- A submersible's bow structure hangs on two upright ribs of 12 mm plate, which stand across the girders. This part stops a rib folding fore and aft.
- Datum: the corner where the rib's aft face meets the girder's top.
- The rib's foot is 80 mm wide, and the rib rises 650 mm to a shelf that rests on its top edge.
- The girder's top is level and runs aft. Another bracket starts on it 284 mm from the rib.
- Towing and the weight of the bow put up to 4.5 kN m on each rib at its foot, in the fore-and-aft direction.
- Four a year, for seawater service.

Bent across its thickness, the rib's foot has a modulus of only 80 × 12²/6 = 1920 mm³. At 4.5 kN m that is 2300 MPa, so it can't stand alone. A plate set edge-on behind it solves this.

The gusset is 15 mm 316 with a 230 mm foot on the girder. Its modulus there is 15 × 230²/6 = 132,000 mm³ and the stress 34 MPa. The foot also stops 54 mm short of the next bracket.

It tapers to 120 mm at the top, where the moment is smaller. The height is 645 mm, so 5 mm stays free under the shelf, which then rests on the rib and not on the gusset. The outline is four straight edges, laser-cut in one pass with no holes and no bends.

CAD program (CadQuery, mm):

```python
"""Bow gusset."""

import cadquery as cq

FRAME_TOP = 1430
SHELF_Z = 2080
BOW_GUSSET = (230, 120, 15)

foot, top, t = BOW_GUSSET
height = SHELF_Z - FRAME_TOP - 5

result = (
    cq.Workplane("XY")
    .polyline([(0, 0), (foot, 0), (top, height), (0, height)])
    .close()
    .extrude(t)
)
```
